- Link between a robot arm's roll joint and its wrist. 30 a year.
- Datum: the roll bearing's front face; x forward on the roll axis, y sideways.
- Rear: the bearing's 55 mm bore, six M5 screws on a 66 mm circle, a seal ring with a 105 mm bore, and a 40 mm cable pipe pressed in on the axis.
- Front: the wrist unit's plate, 114 mm wide and 116 mm high in y, at x = 443 with its middle at y = 72. Four M6 screws at y = 33 and 117, z = ±50, and two 5 mm pins, at y = 54, z = -50 and at y = 98, z = 50.
- A motor on that plate reaches 120 mm back into this part. It is 60 mm square, with its axis at y = 54, z = -10; its plugs point to +y.
- Two leads, 4 and 3 mm thick, and two 3 mm air tubes run from the pipe through this part to an 11.5 mm hole in the plate, at y = 75, z = 49.
- Load: 12 kg at x = 756 and about 9 kg of wrist with its motors, their middle near x = 550. Every gram is lifted by two joints.

The link must be hollow, light and bent sideways from the roll axis to y = 72. Sand casting gives that in one piece, with a core held by a print at each end. I use A356, heat treated to T6.

The load bends the root with about 12 x 9.81 x 0.756 + 50 = 140 N m. A ring 132 mm across with 5 mm walls has a modulus of 61,000 mm³, so the stress is 2.3 MPa. Strength doesn't set the wall; 5 mm is there so that the metal fills the mould.

At the front, a flange 18 mm deep takes the M6 threads and pins. Its mouth is milled 84 x 100 mm and centred at y = 70. The motor clears it by 1.6 mm at the tightest side, and the plugs have room toward +y. A 14 mm notch in the mouth's side lets the wrist's leads and air tubes through to their hole in the plate.

The rear is milled to a short spigot for bearing and seal ring, with a 40 mm bore for the pipe.

The part in CadQuery (millimetres):

```python
"""Forearm. The datum, the roll bearing's front face, lies at x = 184 here."""

import math
import cadquery as cq


def on_circle(d, angles):
    return [(d / 2 * math.cos(math.radians(a)), d / 2 * math.sin(math.radians(a))) for a in angles]


def bolt_circle(d, count, start=0):
    return on_circle(d, [start + 360 * k / count for k in range(count)])


def corners(w, h, x=0, y=0):
    return [(x + i * w / 2, y + j * h / 2) for i, j in ((1, 1), (-1, 1), (-1, -1), (1, -1))]


THREAD_PITCH = {3: 0.5, 4: 0.7, 5: 0.8, 6: 1.0, 8: 1.25, 10: 1.5, 12: 1.75, 16: 2.0}
DRILL_POINT = 140
LEAD_IN = 0.5
DRAFT = 2
FOREARM = 780
PILOT_DEPTH, PILOT_PLAY = 4, 0.04
ROLL_X = 150
CASE_FRONT = 44
RING_BEARING, RING_BEARING_Z = (55, 120, 15), 19  # crossed roller ring
RING_INNER_SCREWS = bolt_circle(66, 6)
FRONT_SEAL = (115, 130, 8)
SPIGOT_Z, SEAL_RING = RING_BEARING_Z + RING_BEARING[2], (105, FRONT_SEAL[0], 10)  # the hardened ring that the front seal runs on
SPUR_FACE = 141
MOTOR_PLATE, MOTOR_PLATE_Z = (114, 116, 14, 12), 18  # width, height, corner, thickness; its middle
PLATE_DOWEL = (5, 12)
FOREARM_DOWELS = [(50, 36), (-50, -8)]
FOREARM_SCREWS = corners(100, 84, 0, 15)
GEAR_PIPE = (32, 40, 52)  # bore, outside, front end
WRIST_SIDE = 90  # the bend pinion's axis, from the middle plane
FOREARM_ROOT, FOREARM_END, FOREARM_WALL = ROLL_X + CASE_FRONT + 3, FOREARM - SPUR_FACE - MOTOR_PLATE[3], 5
FOREARM_ROWS = [(FOREARM_ROOT + 6, -66, 66, -66, 66, 2), (250, -60, 64, -62, 62, 2.1), (340, -44, 72, -56, 56, 2.4), (440, -12, 104, -54, 54, 3.2),
                (520, 6, 122, -54, 54, 4.5), (FOREARM_END - 10, 15, 128, -55, 55, 5.5)]
FOREARM_MOUTH, FOREARM_MOUTH_AT, FOREARM_FLANGE, FOREARM_NOTCH = (84, 100, 10), (0, 20), 18, (44, 15)  # the motor on the wrist's plate goes in by the mouth, and the wrist's leads pass the notch

ROLL_DRIVE = cq.Plane((ROLL_X, 0, 0), (0, 0, -1), (1, 0, 0))  # in the forearm's axes
PILOT_FACE = cq.Plane((ROLL_X + SPIGOT_Z - PILOT_DEPTH, 0, 0), (0, 0, -1), (-1, 0, 0))
SPIGOT_FACE = cq.Plane((ROLL_X + SPIGOT_Z, 0, 0), (0, 0, -1), (-1, 0, 0))
FOREARM_FACE = cq.Plane((FOREARM_END, WRIST_SIDE, 0), (0, 0, 1), (1, 0, 0))
FOREARM_TAPS, FOREARM_PINS = ([(-x, y) for x, y in spots] for spots in (FOREARM_SCREWS, FOREARM_DOWELS))


def mouth(w, h, r, z0, z1):
    return (
        cq.Workplane(FOREARM_FACE)
        .workplane(offset=z0)
        .center(*FOREARM_MOUTH_AT)
        .rect(w, h)
        .extrude(z1 - z0)
        .edges("|X")
        .fillet(r)
    )


def turned(profile, at, points=((0, 0),)):
    """A revolve of (radius, z) corners about the z of at."""
    tool = cq.Workplane("XZ").polyline(profile).close().revolve(360, (0, 0, 0), (0, 1, 0)).val()
    return cq.Workplane(at).pushPoints(points).eachpoint(lambda place: tool.moved(place), True)


def blended(body, feature, radius):
    """Adds a feature and rounds the corners where it meets the casting."""
    old = cq.Compound.makeCompound([*body.edges().vals(), *feature.edges().vals()])

    def is_new(edge):
        middle = cq.Vertex.makeVertex(*edge.positionAt(0.5).toTuple())
        return edge.Length() > 0.01 and old.distance(middle) > 1e-3

    return body.union(feature).edges().filter(is_new).fillet(radius)


def tapped(at, points, size, depth):
    """Blind threads, drawn at the major diameter, with the tap drill's run-out below."""
    core, floor = (size - THREAD_PITCH[size]) / 2, depth + 3 * THREAD_PITCH[size]
    return turned([(0, 0), (size / 2, 0), (size / 2, -depth), (core, -depth), (core, -floor), (0, -floor - core / math.tan(math.radians(DRILL_POINT / 2)))], at, points)


def reamed(at, points, d, depth):
    """Blind dowel holes, with the drill's run-out below."""
    core = round(d - 0.2, 1) / 2
    return turned([(0, 0), (d / 2, 0), (d / 2, -depth), (core, -depth), (core, -depth - 2), (0, -depth - 2 - core / math.tan(math.radians(DRILL_POINT / 2)))], at, points)


def bored(at, d, depth):
    """A seat with its lead-in."""
    return turned([(0, 0), (d / 2 + LEAD_IN, 0), (d / 2, -LEAD_IN), (d / 2, -depth), (0, -depth)], at)


def section(x, y0, y1, z0, z1, n, slope):
    """The outline across X at x: y0 to y1 wide at height 0, z0 to z1 high. n: 2 an ellipse, 3 full, 6 nearly square. Both halves lean in from the middle by slope, the draft."""
    y, half, edges = (y0 + y1) / 2, (y1 - y0) / 2, []
    for high in (z1, z0):
        lean = min(slope * abs(high), 0.6 * half)
        turns = [k * math.pi / 400 for k in range(401)]
        rise = [abs(math.sin(t)) ** (2 / n) if 0 < k < 400 else 0 for k, t in enumerate(turns)]
        fine = [cq.Vector(x, y + (half - lean * r) * math.copysign(abs(math.cos(t)) ** (2 / n), math.cos(t)), high * r) for t, r in zip(turns, rise)]
        run = [0]
        for a, b in zip(fine, fine[1:]):
            run.append(run[-1] + (b - a).Length)
        points = [fine[0]]
        for k in range(1, 12):
            s = run[-1] * k / 12
            i = sum(r <= s for r in run) - 1
            points.append(fine[i] + (fine[i + 1] - fine[i]) * ((s - run[i]) / (run[i + 1] - run[i])))
        points.append(fine[-1])
        ways = [cq.Vector(0, -lean, way * high).normalized() * (run[-1] / 12) for way in (1, -1)]
        edges.append(cq.Edge.makeSpline(points, tangents=ways, parameters=list(range(13)), scale=False))
    return cq.Wire.assembleEdges(edges)


def rounded(s, depth):
    """Rows that close the end s over depth, flat with an edge of that radius."""
    x, y0, y1, z0, z1, n = s
    out = []
    for f in (0.12, 0.2, 0.3, 0.4, 0.5, 0.6, 0.7, 0.8, 0.87, 0.93, 0.97, 0.99, 1):
        edge = abs(depth) * (1 - f)
        out.append((x + depth * (1 - math.sqrt(1 - f * f)), y0 + edge, y1 - edge, z0 + edge, z1 - edge, n))
    return out


def even(rows):
    """Rows at even steps, on curves that pass through the given ones and never overshoot them: a loft through uneven sections bulges."""
    steps = [math.hypot(b[0] - a[0], max(abs(v - u) for u, v in zip(a[1:5], b[1:5]))) for a, b in zip(rows, rows[1:])]
    rates = [[(v - u) / h for u, v in zip(a, b)] for a, b, h in zip(rows, rows[1:], steps)]
    slopes = [rates[0], *([2 * p * q / (p + q) if p * q > 0 else 0 for p, q in zip(a, b)] for a, b in zip(rates, rates[1:])), rates[-1]]
    out, count = [], min(max(round(sum(steps) / 15), 20), 40)
    for i in range(count):
        s, k = i * sum(steps) / (count - 1), 0
        while k < len(steps) - 1 and s > steps[k]:
            s, k = s - steps[k], k + 1
        t, h = s / steps[k], steps[k]
        out.append([(1 + 2 * t) * (1 - t) ** 2 * a + t * (1 - t) ** 2 * h * p + t * t * (3 - 2 * t) * b + t * t * (t - 1) * h * q for a, b, p, q in zip(rows[k], rows[k + 1], slopes[k], slopes[k + 1])])
    return out


def room(rows, wall, start, end):
    """The rows of the room inside, closed flat at both ends; start and end are the edge radii outside."""
    inside = []
    for k, r in enumerate(rows):
        a, b = rows[max(k - 1, 0)], rows[min(k + 1, len(rows) - 1)]
        sides = [r[i] + wall * math.hypot(1, (b[i] - a[i]) / (b[0] - a[0])) * (1 if i % 2 else -1) for i in range(1, 5)]
        inside.append((r[0], *sides, r[5]))
    first, last = inside[0], inside[-1]
    return [
        *rounded((first[0] + wall, *first[1:]), start - wall),
        *inside[1:-1],
        *rounded((last[0] - wall, *last[1:]), wall - end)[::-1],
    ]


def lofted(rows, draft=1.5):
    """A smooth solid along X through rows (x, y0, y1, z0, z1, n)."""
    rows = even(rows)
    near = [(rows[max(k - 1, 0)], rows[min(k + 1, len(rows) - 1)]) for k in range(len(rows))]
    steep = [min(math.hypot(1, max(abs(b[1] - a[1]), abs(b[2] - a[2])) / (b[0] - a[0])), 4) for a, b in near]
    return cq.Workplane(obj=cq.Solid.makeLoft([section(*r, math.tan(math.radians(draft)) * s) for r, s in zip(rows, steep)]))


SPIGOT_STOCK = [(0, SPIGOT_Z - PILOT_DEPTH - 4), (30, SPIGOT_Z - PILOT_DEPTH - 2), (31, SPIGOT_Z - 4.5), (FRONT_SEAL[0] / 2 + 2.5, SPIGOT_Z - 1)]


def spigot(body):
    """The end of a driven link, turned to fit the ring bearing and the seal ring."""
    pilot, seal, z0 = (RING_BEARING[0] - PILOT_PLAY) / 2, (SEAL_RING[0] - PILOT_PLAY) / 2, SPIGOT_Z - PILOT_DEPTH
    profile = [(0, z0), (pilot, z0), (pilot, SPIGOT_Z), (40, SPIGOT_Z), (40, SPIGOT_Z + 1), (seal, SPIGOT_Z + 1), (seal, CASE_FRONT + 3), (75, CASE_FRONT + 3), (75, z0 - 10), (0, z0 - 10)]
    return (
        body.cut(turned(profile, ROLL_DRIVE))
        .cut(bored(PILOT_FACE, GEAR_PIPE[1], 30))
        .cut(tapped(SPIGOT_FACE, RING_INNER_SCREWS, 5, 12))
    )


def forearm_pattern():
    width, height, corner, thick = MOTOR_PLATE
    y = WRIST_SIDE - MOTOR_PLATE_Z
    # a cast flange: drafted to both sides of the parting, its rims rounded
    flange = (
        cq.Workplane("XY", origin=(FOREARM_END + (4 - FOREARM_FLANGE) / 2, y, 0))
        .placeSketch(cq.Sketch().rect(FOREARM_FLANGE + 4, height + 2).vertices().fillet(7.5))
        .extrude(width / 2, taper=DRAFT)
        .faces(">Z")
        .edges()
        .fillet(5)
    )
    pattern = lofted(FOREARM_ROWS, DRAFT).union(flange)
    pattern = blended(pattern, flange.rotate((0, y, 0), (1, y, 0), 180), 6)
    stock = turned([*SPIGOT_STOCK, (61, CASE_FRONT), (68, CASE_FRONT + 1), (68, CASE_FRONT + 14), (60, CASE_FRONT + 20), (0, CASE_FRONT + 20)], ROLL_DRIVE)
    return blended(pattern, stock, 6)


def forearm_core():
    rows = [(FOREARM_ROOT + 4, *FOREARM_ROWS[0][1:]), *FOREARM_ROWS[1:-1], (FOREARM_END - FOREARM_FLANGE + 4, *FOREARM_ROWS[-1][1:])]
    return (
        lofted(room(rows, FOREARM_WALL, 16, 8))
        .union(turned([(0, -12), (17, -10), (17, 70), (0, 70)], ROLL_DRIVE))
        .union(mouth(FOREARM_MOUTH[0] - 8, FOREARM_MOUTH[1] - 10, 36, -40, 40))
    )


forearm = spigot(forearm_pattern().cut(forearm_core()))
forearm = (
    forearm.cut(cq.Workplane(FOREARM_FACE).center(0, 20).rect(140, 140).extrude(10))
    .cut(mouth(*FOREARM_MOUTH, -24, 0))
    .cut(cq.Workplane(FOREARM_FACE).pushPoints([FOREARM_NOTCH]).circle(14 / 2).extrude(-24))
    .cut(tapped(FOREARM_FACE, FOREARM_TAPS, 6, 12))
    .cut(reamed(FOREARM_FACE, FOREARM_PINS, PLATE_DOWEL[0] - 0.02, PLATE_DOWEL[1] / 2 + 1))
)

result = forearm
```
